A robot arm's big joint reads motor and output angle with one read head, and this piece holds that head, and the bridge that centres the output's code disc, behind the motor brake. Measured from the brake's rear face, the motor's Ø50 code disc turns with its top at 4.8 mm, and the head's sensors stand 1 mm below its underside and need a gap of 0.5 mm; across their ends the head is Ø71.9 and the bridge Ø71.99, and they must share one centre, each with two M2.5 screws on Ø64, the head's at 70° and 250°, the bridge's at 0° and 180°. The brake is Ø71.95, with four M3 through holes on Ø64 at 45° for screws that also clamp this piece; loads are light, and 1,800 are made a year.

The sensors set the height: 4.8 + 0.5 + 1 = 6.3 mm from the brake to the face that carries the head. A plain ring does it, turned from 6061, with a 52 mm bore that gives the spinning disc 1 mm a side.

Centring comes from two thin lips at Ø72. One reaches 1.5 mm down over the brake. The other stands 1.2 mm up round the seat and is bored to H6. Head and bridge both drop into it, with 0.1 and 0.01 mm of play at the drawn sizes, so they share a centre within 0.06 mm.

The four brake screws pass through the ring. Their heads are sunk 3 mm so that nothing stands in the way of the head or the bridge, and 3.3 mm of metal is left under them. Between them are four M2.5 threads through the full 6.3 mm.

The part in CadQuery (millimetres):

```python
"""Large encoder seat. z = 0 is where the joint's axis crosses its branch's; the brake's rear face is at z = 39, and the read head's side faces up."""

import math
import cadquery as cq

EDGE = 0.3
CLEAR = {2.5: 2.9, 3: 3.4, 4: 4.5, 5: 5.5}
HEAD = {2.5: 4.5, 3: 5.5, 4: 7, 5: 8.5}  # ISO 4762
BRAKE_PILOT = 1
DISC_HEIGHT, READ_GAP, CHIP, HEAD_THICK = 4.5, 0.5, 1, 1.2
HEAD_ANGLES = (70, 250)
BRIDGE_ANGLES = (0, 180)
ENCODER_M = 2.5
BRAKE_ANGLES = (45, 135, 225, 315)

plate_top = 26
brake_d, brake_length, brake_r, brake_m, brake_sink, disc_d = 72, 14, 32, 3, 3, 50

# the stack along the axis, from the output to the cap
brake_z = plate_top - BRAKE_PILOT
brake_top = brake_z + brake_length
disc_z = brake_top + 0.3
shaft_top = disc_z + DISC_HEIGHT
head_z = shaft_top + READ_GAP + CHIP
disc_room = disc_d / 2 + 1


def around(r, angle):
    return (r * math.cos(math.radians(angle)), r * math.sin(math.radians(angle)))


def ring_of(r, angles):
    return [around(r, a) for a in angles]


def broken(corners):
    """The points of an outline whose corners are (radius, z) or (radius, z, chamfer)."""
    points = []
    for k, (r, z, *size) in enumerate(corners):
        for other in (corners[k - 1], corners[(k + 1) % len(corners)]) if size else ():
            share = size[0] / math.dist((r, z), other[:2])
            points.append((r + (other[0] - r) * share, z + (other[1] - z) * share))
        if not size:
            points.append((r, z))
    return points


def seat_outline():
    r, bore, foot, top = brake_d / 2, disc_room, brake_top - 1.5, head_z + HEAD_THICK
    return [(bore, brake_top, EDGE), (r, brake_top), (r, foot, EDGE), (r + 1.5, foot, EDGE), (r + 1.5, top, EDGE), (r, top, EDGE), (r, head_z), (bore, head_z, EDGE)]


seat = (
    cq.Workplane("XZ")
    .polyline(broken(seat_outline()))
    .close()
    .revolve(360, (0, 0, 0), (0, 1, 0))
    .copyWorkplane(cq.Workplane("XY", origin=(0, 0, head_z)))
    .pushPoints(ring_of(brake_r, BRAKE_ANGLES))
    .cboreHole(CLEAR[brake_m], HEAD[brake_m] + 0.5, brake_sink)
    .pushPoints(ring_of(brake_r, HEAD_ANGLES + BRIDGE_ANGLES))
    .hole(ENCODER_M)
)

result = seat
```
